- Main deck of a small quadcopter. Datum: where the four arms' centre lines cross; x right, y forward.
- Arms: 8 mm wide, 33° from the x axis, pressed against the underside. Their roots start 30.5 mm out; M3 bolts at 35 and 56 mm.
- Bottom plate: 2 mm aluminium 7075-T6 of the same outline, 8 mm below this one. The arm bolts pass through both plates and clamp the arms between them, so the two share the landing load.
- Circuit boards on top: M3 holes 30.5 mm square, or M2 holes 20 mm square, both centred at y 26.
- Cage posts, M3: (±14, 49.5) and (±14, -1).
- Tail block underneath, M3: (±13.5, -78.5).
- A nose bracket's head begins at y 54.3.
- A four-wire lead passes through near (0, -3).
- A 220 g battery sits behind the cage and presses with 17 N. A 20 mm strap passes round the deck at y -45.
- Landing load: 300 N upward, 122.5 mm out on one arm.
- Outdoors, dew and dust. Keep it light.
- 300 a year.

The plate has to tie four arms together and still be light. I use 2.5 mm aluminium 7075-T6, laser-cut and anodised; the M2 holes are drilled.

Four fingers, as wide as the arms, run out to 60.5 mm. They cover both bolts of each arm and end 4.5 mm beyond the outer one. Where they meet the body, 5 mm radii ease the corners, since the landing load bends the plate there.

Behind the cage the deck is 35 mm wide, which takes the tail bolts with 4 mm from hole centre to edge. The nose ends at y 54, 0.3 mm short of the bracket's head.

Windows take out metal where nothing bolts down. The one under the boards is a cross, so that it passes between the M2 holes and leaves 1.9 mm beside each. Two more under the battery leave 5 mm rims and a 4 mm rib between them. A 9 mm hole passes the lead.

The part in build123d (millimetres):

```python
"""Middle plate."""

from math import cos, radians, sin, tan
from build123d import *

ARM_ANGLE = 33  # from the cross axis: a wide X
ARM_W = 8
ARM_BOLTS = (35, 56)  # from the middle
M3_CLEAR, M2_CLEAR = 3.2, 2.2
MIDDLE_T = 2.5
NOSE_Y, TAIL_Y = 54, -82.5
CAGE_HALF, DECK_HALF = 18.5, 17.5
FINGER_END, FINGER_R = 60.5, 2  # the plates' fingers clamp the arms
WAIST_R, CORNER_R = 5, 4
POST_X, POST_FRONT, POST_REAR = 14, 49.5, -1
TAIL_BOLT_X, TAIL_BOLT_Y = DECK_HALF - CORNER_R, TAIL_Y + CORNER_R
STACK_Y = 26
STACK_PITCH, MINI_PITCH = 30.5, 20  # the two standard board patterns
WIRE_HOLE, WIRE_HOLE_Y = 9, -3
WINDOW_HALF, WINDOW_R, WINDOW_WEB = 12.5, 2, 3  # lightening windows under the boards and the battery pad
STACK_WINDOW = (15, 43)
DECK_WINDOWS = [(-46, -25), (-71, -50)]
ROTORS = {  # the arm's heading, the sense seen from above (1: anticlockwise), the first blade's heading
    "front right": (ARM_ANGLE, -1, 35),
    "front left": (180 - ARM_ANGLE, 1, 19),
    "rear left": (180 + ARM_ANGLE, -1, 92),
    "rear right": (-ARM_ANGLE, 1, 91),
}
POSTS_FRONT = [(side * POST_X, POST_FRONT) for side in (1, -1)]
POSTS_REAR = [(side * POST_X, POST_REAR) for side in (1, -1)]
TAIL_BOLTS = [(side * TAIL_BOLT_X, TAIL_BOLT_Y) for side in (1, -1)]
FRAME_BOLTS = [(r * cos(radians(heading)), r * sin(radians(heading))) for heading, _, _ in ROTORS.values() for r in ARM_BOLTS] + TAIL_BOLTS


def square(pitch, y=0):
    """The four holes of a board pattern."""
    return [(i * pitch / 2, y + j * pitch / 2) for j in (1, -1) for i in (1, -1)]


STACK_HOLES = square(STACK_PITCH, STACK_Y)


def outline(corners):
    """A polygon through (x, y, radius) corners, each rounded by its radius."""
    with BuildSketch(mode=Mode.PRIVATE) as shape:
        with BuildLine():
            Polyline([corner[:2] for corner in corners], close=True)
        make_face()
        for x, y, radius in corners:
            if radius:
                fillet(shape.vertices().sort_by_distance((x, y, 0))[0], radius)
    return shape.sketch


def across_y(half):
    """Corners of the +x half, and their twins."""
    return half + [(-x, y, r) for x, y, r in reversed(half)]


def body_outline():
    """The outline that the middle and bottom plates share."""
    c, s, half = cos(radians(ARM_ANGLE)), sin(radians(ARM_ANGLE)), ARM_W / 2
    flank = lambda x, side: x * tan(radians(ARM_ANGLE)) + side * half / c
    finger = [(FINGER_END * c - side * half * s, FINGER_END * s + side * half * c, FINGER_R) for side in (1, -1)]
    return outline(across_y([
        (DECK_HALF, TAIL_Y, CORNER_R),
        (DECK_HALF, -flank(DECK_HALF, 1), WAIST_R),
        *[(x, -y, r) for x, y, r in finger],
        (CAGE_HALF, -flank(CAGE_HALF, -1), WAIST_R),
        (CAGE_HALF, flank(CAGE_HALF, -1), WAIST_R),
        *reversed(finger),
        (CAGE_HALF, flank(CAGE_HALF, 1), WAIST_R),
        (CAGE_HALF, NOSE_Y, CAGE_HALF - POST_X),
    ]))


MIDDLE_HOLES = {M2_CLEAR: square(MINI_PITCH, STACK_Y), M3_CLEAR: FRAME_BOLTS + POSTS_FRONT + POSTS_REAR + STACK_HOLES, WIRE_HOLE: [(0, WIRE_HOLE_Y)]}


def plain_window(span):
    return outline(across_y([(WINDOW_HALF, y, WINDOW_R) for y in span]))


def board_window(span, middle):
    """A cross that passes between the four holes of the small board pattern."""
    neck = MINI_PITCH / 2 - WINDOW_WEB
    corners = [(neck, span[0]), (neck, middle - neck), (WINDOW_HALF, middle - neck), (WINDOW_HALF, middle + neck), (neck, middle + neck), (neck, span[1])]
    return outline(across_y([(x, y, WINDOW_R) for x, y in corners]))


thickness = MIDDLE_T
holes = MIDDLE_HOLES
windows = [board_window(STACK_WINDOW, STACK_Y), *map(plain_window, DECK_WINDOWS)]

with BuildPart() as plate:
    extrude(body_outline(), amount=thickness, dir=(0, 0, 1))
    with BuildSketch():
        for d, places in holes.items():
            with Locations(*places):
                Circle(d / 2)
    extrude(amount=thickness, mode=Mode.SUBTRACT)
    for window in windows:
        extrude(window, amount=thickness, dir=(0, 0, 1), mode=Mode.SUBTRACT)

result = plate.part
```
